- This is the case of a satellite's Sun sensor. It carries the optical face and holds the circuit board behind it.
- Datum: centre of the mounting face, Z outward.
- Mounting pad: 84 x 84, with M3 threads at (±35, ±35), screwed down from outside with the sensor complete.
- Board: 52 x 52 x 1.6, corners of radius 12, on two M3 screws at (±19, 0). Parts and wires need 12 mm above it, solder joints 4 mm below.
- Optical face: an eight-sided block 74 across, with M2.5 threads at (-28, -28) and (28, 28) in its back. Its screws must not show on the sunny side.
- Socket on the -Y side: M8 x 0.5, thread 6 long.
- Air inside must escape during ascent.
- Launch at 8 g, then vacuum and full sun.
- Four a year.

I mill it from solid 6061 as an open box: one set-up from the open side makes the cavity, the board's posts and the outline together. The body is 72 mm across with its corners cropped by 11. The crops leave the four flange screws free for a straight driver, so the complete sensor can be mounted from outside. The flange is 80 mm square and 3 mm thick, and stays within the pad.

The cavity is 60 mm square, 4 mm wider than the board on each side. That leaves walls of 6 mm, which the socket's thread needs. Two posts hold the board 8 mm up, 6 mm clear of the floor, and there are 12.4 mm above it to the rim at 22.

The cavity's corners have a radius of 16, so two opposite ones have the metal for the long M2.5 screws of the optical face. These come from behind, with their heads sunk 6 mm in counterbores, so the housing still sits flat. Two 1.5 mm holes in the side walls let the air out.

CAD program (CadQuery, mm):

```python
"""Sun housing."""

import cadquery as cq

CLEAR = {2: 2.4, 2.5: 2.9, 3: 3.4, 4: 4.5, 5: 5.5, 6: 6.6, 8: 9}  # clearance holes, ISO 273 medium
SUN_FLANGE = 80
SUN_BODY = 72
SUN_CROP = 11
SUN_H = 22
SUN_SCREW = 35
SUN_MASK_SCREW = 28
SUN_PLUG_Z = 13
SUN_BOARD_SCREWS = [(-19, 0), (19, 0)]
VENT_D = 1.5


def level(z):
    return cq.Workplane("XY", origin=(0, 0, z))


def cropped(half, crop):
    """A square with its corners cut off."""
    c = half - crop
    return [(-c, -half), (c, -half), (half, -c), (half, c), (c, half), (-c, half), (-half, c), (-half, -c)]


SUN_MASK_SCREWS = [(-SUN_MASK_SCREW, -SUN_MASK_SCREW), (SUN_MASK_SCREW, SUN_MASK_SCREW)]
SUN_MASK_SEAT_D = 5.3  # counterbores for M2.5 cap screws, from behind
SUN_BOARD_Z = 8


def make_sun_housing():
    flange = level(0).rect(SUN_FLANGE, SUN_FLANGE).extrude(3).edges("|Z").fillet(4)
    body = level(3).polyline(cropped(SUN_BODY / 2, SUN_CROP)).close().extrude(SUN_H - 3)
    pocket = level(2).rect(60, 60).extrude(SUN_H - 2).edges("|Z").fillet(16)
    posts = level(0).pushPoints(SUN_BOARD_SCREWS).circle(3.5).extrude(SUN_BOARD_Z)
    housing = flange.union(body).cut(pocket).union(posts)

    board_holes = level(0).pushPoints(SUN_BOARD_SCREWS).circle(3 / 2).extrude(SUN_BOARD_Z)
    flange_holes = level(0).rarray(2 * SUN_SCREW, 2 * SUN_SCREW, 2, 2).circle(CLEAR[3] / 2).extrude(3)
    mask_holes = level(0).pushPoints(SUN_MASK_SCREWS).circle(CLEAR[2.5] / 2).extrude(SUN_H)
    mask_seats = level(0).pushPoints(SUN_MASK_SCREWS).circle(SUN_MASK_SEAT_D / 2).extrude(6)
    housing = housing.cut(board_holes).cut(flange_holes).cut(mask_holes).cut(mask_seats)

    plug = cq.Workplane("XZ", origin=(0, -SUN_BODY / 2, SUN_PLUG_Z)).circle(8 / 2).extrude(-7)
    housing = housing.cut(plug)
    for s in (1, -1):
        vent = cq.Workplane("YZ", origin=(s * SUN_BODY / 2, s * 12, SUN_PLUG_Z)).circle(VENT_D / 2).extrude(-s * 7)
        housing = housing.cut(vent)
    return housing


result = make_sun_housing()
```
